The cut end of a live service wire sticks out of a cable clamp and must be kept dry. The fitter works in gloves up a pole, so the closure must not be dropped or lost.

- Wire: any size from 4.5 to 11 mm over the insulation, pushed in by hand.
- The clamp has a pocket at each end, and the closure must fit either. The pocket is round-headed, 20.4 mm wide and about 2.5 mm deep, behind a window 14.4 mm wide. It is open at the bottom.
- The closure must grip in the pocket, yet slide a few millimetres down with the wire as the clamp closes.
- The clamp's front has a clip: a channel 8.1 × 2 mm and 2.7 mm high, with a 3.5 mm slit down its front. Each pocket's centre is about 26 mm from it.
- Outdoors, near conductors at up to 90 °C.

One closure for 4.5 to 11 mm has to stretch, so it is a soft TPE moulding with its tether in one piece.

The bore steps down past three lips, with holes of 7.8, 5.6 and 3.8 mm. An 11 mm wire stretches the first by 41%; a 4.5 mm wire goes on to the last. The bore behind each lip is at most half as wide again as its hole, so the part strips off the core pin.

The flange is 21 mm across and 2.7 mm thick, slightly larger than the pocket both ways. It grips but can still be pushed along.

The strap, 3.2 × 1.5 mm, passes through the clip's 3.5 mm slit. Its tab then pulls up into the channel: an 8 mm waist between ends 11.4 mm wide, with an eye that lets the waist close on the way in. At about 70 mm, the strap has slack to reach either pocket.

The part in build123d (millimetres):

```python
"""End cap."""

from build123d import *

PLAY = 0.1
EDGE_R = 0.5
FACE_Z = 20
CLIP_H = 2.7
CLIP_BACK = -26.5
FLANGE_D, FLANGE_T, CAP_L = 21, 2.7, 32.4
CAP_STEPS = [(7.5, FLANGE_T), (7.3, 8.8), (6.75, 9.5), (5.6, 21.2), (4.8, 21.7), (4.7, 22.7), (2.2, 30.7)]  # radius, height
CAP_MOUTH = [(6.5, 0), (6.2, 1)]
CAP_LIPS = [(2.2, 7.8, 11.6), (12, 5.6, 8.4), (19, 3.8, 5.7)]  # depth, hole, bore behind; they seal on 4.5 to 11
CAP_LIP_T, CAP_LIP_LEAD, CAP_TAPER = 0.6, 1.6, 0.5
CAP_SOCKET = [(2.7, 22), (2.1, 23), (2, 27.5), (0.9, 29.5)]  # holds the end of the thinnest wire
CAP_AT, CAP_HEADING, CAP_TILT = (-12, -74.6, 10.9), 47, 15
STRAP_W, STRAP_T, FLARE_L = 3.2, 1.5, 11
STRAP_WAY = [(0, -28.6, 24), (0, -33.2, 30.6), (-1.3, -45, 42), (-5.8, -60.3, 44), (-8.6, -66.4, 37), (-9.8, -69.9, 27.8)]
TAB_W, TAB_T, TAB_NECK, TAB_SHOULDER, TAB_EYE = 11.4, 2, 8, 1.2, (5, 2.6)
TAB_Y = CLIP_BACK - TAB_T / 2
ABOVE = (Align.CENTER, Align.MIN)
CAP_PLACE = Pos(CAP_AT) * Rot(0, 0, CAP_HEADING + 90) * Rot(90 + CAP_TILT, 0, 0)


def strap_path():
    """The tether's middle line in the product, from the tab into the flange's rim."""
    rim = (CAP_PLACE * Pos(0, FLANGE_D / 2 - 1, STRAP_T / 2 + 3 * PLAY)).position
    points = [Vector(0, TAB_Y, FACE_Z + TAB_SHOULDER), *map(Vector, STRAP_WAY), rim]
    return Edge.make_spline(points, tangents=[Vector(0, 0, 1), (rim - points[-2]).normalized()], scale=False)


def tether():
    # the strap is moulded in the curve in which it hangs, not straight
    path = strap_path()
    flare = FLARE_L / path.length
    with BuildPart() as strap:
        with BuildSketch(Plane.XZ.offset(-TAB_Y)):  # waisted tab
            with Locations((0, FACE_Z - CLIP_H - PLAY)):
                Circle(TAB_W / 2)
                Rectangle(TAB_W, TAB_W, align=ABOVE, mode=Mode.SUBTRACT)
                Rectangle(TAB_NECK, CLIP_H + TAB_SHOULDER, align=ABOVE)
            with Locations((0, FACE_Z)):
                Rectangle(TAB_W, TAB_SHOULDER, align=ABOVE)
        extrude(amount=TAB_T / 2, both=True)
        for stations in ([0, flare / 2, flare], [flare + (1 - flare) * k / 12 for k in range(13)]):  # flared root, then strap
            for t in stations:
                along, wide = path % t, max(1 - t / flare, 0)
                across = Vector(1, 0, 0).rotate(Axis.Z, (CAP_HEADING - 90) * t)
                with BuildSketch(Plane(path @ t, x_dir=across - along * across.dot(along), z_dir=along)):
                    Rectangle(STRAP_W + (TAB_W - STRAP_W) * wide, STRAP_T + (TAB_T - STRAP_T) * wide)
            loft()
        with BuildSketch(Plane.XZ.offset(-TAB_Y)):  # the eye lets the waist close as it enters the clip
            with Locations((0, FACE_Z - 2 * PLAY)):
                SlotOverall(*TAB_EYE, rotation=90)
        extrude(amount=TAB_T, both=True, mode=Mode.SUBTRACT)
    return strap.part


def cap_bore():
    """A stepped bore with a lip at each step; no lip stretches by more than half as it strips off the core."""
    corners = list(CAP_MOUTH)
    for k, (depth, hole, behind) in enumerate(CAP_LIPS):
        if k:
            corners.append((corners[-1][0] - CAP_TAPER, depth - CAP_LIP_LEAD))
        corners += [(hole / 2, depth), (hole / 2, depth + CAP_LIP_T), (behind / 2, depth + CAP_LIP_T)]
    with BuildPart() as bore:
        with BuildSketch(Plane.XZ):
            Polygon((0, 0), *corners, *CAP_SOCKET, (0, CAP_SOCKET[-1][1]), align=None)
        revolve(axis=Axis.Z)
    return bore.part


with BuildPart() as cap:
    with BuildSketch(Plane.XZ) as section:
        with BuildLine():
            Polyline((0, CAP_L), (0, 0), (FLANGE_D / 2, 0), (FLANGE_D / 2, FLANGE_T), *CAP_STEPS)
            TangentArc((0, CAP_L), CAP_STEPS[-1], tangent=(1, 0))
        make_face()
        fillet(section.vertices().group_by(Axis.X)[-1], EDGE_R)
    revolve(axis=Axis.Z)
    add(cap_bore(), mode=Mode.SUBTRACT)
    add(CAP_PLACE.inverse() * tether())

result = cap.part
```
